A 7.9 kg battery drops into the tail of our drone from above and is changed every flight. Two of these carry it, one at each end: 1,000 a year. They must guide it down, stand under it, and let air past.

Datum is the middle of the pack's underside. The pack is 178 mm (x) by 108 (y) and 256 high, with its bottom edges bevelled by 1.5 mm. The frame plate's top is at z = 210, with M3 threads at x = 103, y = -27, 0 and 27; its opening ends at x = 94. A second plate, lower down, leaves only x = 92.3. The tank lies 5 mm below the pack.

A spring catch, 12 mm wide, sits on your outer face. Its barb has to reach the pack between z = 16 and 42, and two M3 screws at z = 84 and 98 hold it from the pack's side, where nothing may stand out. Worst load is 2 g, shared by the pair.

At 2 g the pack weighs 155 N, so each hanger takes 78 N. Thin sheet does that: 2 mm 5052-H32, which bends without cracking, laser-cut and folded four times.

Two folds wrap the pack's end as a channel, with 1 mm of play. One makes a ledge under it, and one a flange on top of the frame plate. The outer face is at x = 92, just inside the lower plate, and the ledge leaves 3 mm above the tank.

The ledge is 90 mm wide; 78 N about 11.5 mm from the web gives 15 MPa. The flange, 70 mm wide, tips over the frame plate's edge, 14.5 mm out from that load, and sees 24 MPa.

Beside the flange the channel's corners run on 20 mm higher and guide the pack's head. A 14 x 28 window lets the catch's barb through, and its screws are countersunk so the pack slides past. Three large windows save weight and let air through.

The part in CadQuery (millimetres):

```python
"""Battery hanger. A channel round one end of the battery, with a ledge under it; z from the battery's underside."""

import cadquery as cq

TAIL, NOSE = -1, 1
BEAM_Z = 418  # the side beams lie between the tail's plates, above, and the nose's, below
BEAM_H = 30
PLATE = 3
ROOT_H = 50  # also the room between two plates
ARM_STEP = BEAM_H / 2 + PLATE + ROOT_H / 2
ARM_Z = {end: BEAM_Z - end * ARM_STEP for end in (TAIL, NOSE)}
SEAM_Z = {end: z + ROOT_H / 2 + PLATE for end, z in ARM_Z.items()}  # top of the upper plate
TOE_Z = (251, 274)
TOE_GAP = 3
BATTERY = (178, 108, 256)
BATTERY_PLAY = 1
HANGER_X, HANGER_Y = BATTERY[0] / 2 + BATTERY_PLAY, BATTERY[1] / 2 + BATTERY_PLAY  # inside the channel
HANGER_T, HANGER_FOOT, HANGER_TAB, HANGER_FLANGE, HANGER_LEDGE, HANGER_LIP, HANGER_RELIEF, HANGER_R = 2, 90, 70, 112, 70, 72, 6, 2
HANGER_GUIDE, HANGER_SLIT = 20, 2  # its corners go on up beside the flange, and guide the battery's head
HANGER_WINDOWS = [(14, 28, 0, 29, 2), (76, 76, 0, 157, 10), (24, 80, -26, 66, 8), (24, 80, 26, 66, 8)]  # wide, high, middle y and z, corner: for the catch, and for air
HANGER_SCREWS, CATCH_SCREWS = [(103, y) for y in (-27, 0, 27)], (84, 98)
BATTERY_Z = TOE_Z[1] + TOE_GAP + HANGER_T
HANGER_H = SEAM_Z[TAIL] - BATTERY_Z
CLEAR = {3: 3.4, 4: 4.5, 5: 5.5, 6: 6.6, 8: 9}


def block(x0, x1, y0, y1, z0, z1):
    return cq.Workplane("XY", origin=(x0, y0, z0)).box(x1 - x0, y1 - y0, z1 - z0, centered=False)


top, back, side, bend = HANGER_H + HANGER_T, HANGER_X + HANGER_T, HANGER_Y + HANGER_T, HANGER_R + HANGER_T  # outsides
slit = HANGER_TAB / 2 + HANGER_SLIT

channel = (
    block(HANGER_LIP, back, -side, side, HANGER_RELIEF, HANGER_H + HANGER_GUIDE)
    .edges("|Z and >X").fillet(bend)
    .faces("<X or <Z or >Z").shell(-HANGER_T)
    .cut(block(0, HANGER_FLANGE, -slit, slit, HANGER_H - HANGER_RELIEF, HANGER_H + HANGER_GUIDE + 1))
)
ledge = (
    block(HANGER_LEDGE, back, -HANGER_FOOT / 2, HANGER_FOOT / 2, -HANGER_T, HANGER_H / 2)
    .edges(">X and <Z").fillet(bend)
    .faces("<X or >Z or |Y").shell(-HANGER_T)
)
flange = (
    block(HANGER_X, HANGER_FLANGE, -HANGER_TAB / 2, HANGER_TAB / 2, HANGER_H / 2, top)
    .edges("<X and >Z").fillet(bend)
    .faces(">X or <Z or |Y").shell(-HANGER_T)
)
hanger = channel.union(ledge).union(flange)

for wide, high, y, z, corner in HANGER_WINDOWS:
    window = block(HANGER_X - HANGER_T, back + HANGER_T, y - wide / 2, y + wide / 2, z - high / 2, z + high / 2)
    hanger = hanger.cut(window.edges("|X").fillet(corner))

# the catch's screws are countersunk from inside the channel
inside = cq.Plane(origin=(HANGER_X, 0, 0), xDir=(0, -1, 0), normal=(-1, 0, 0))
hanger = (
    hanger
    .copyWorkplane(cq.Workplane("XY", origin=(0, 0, top)))
    .pushPoints(HANGER_SCREWS)
    .hole(CLEAR[3])
    .copyWorkplane(cq.Workplane(inside))
    .pushPoints([(0, z) for z in CATCH_SCREWS])
    .cskHole(CLEAR[3], 6.8, 90)
)

result = hanger
```
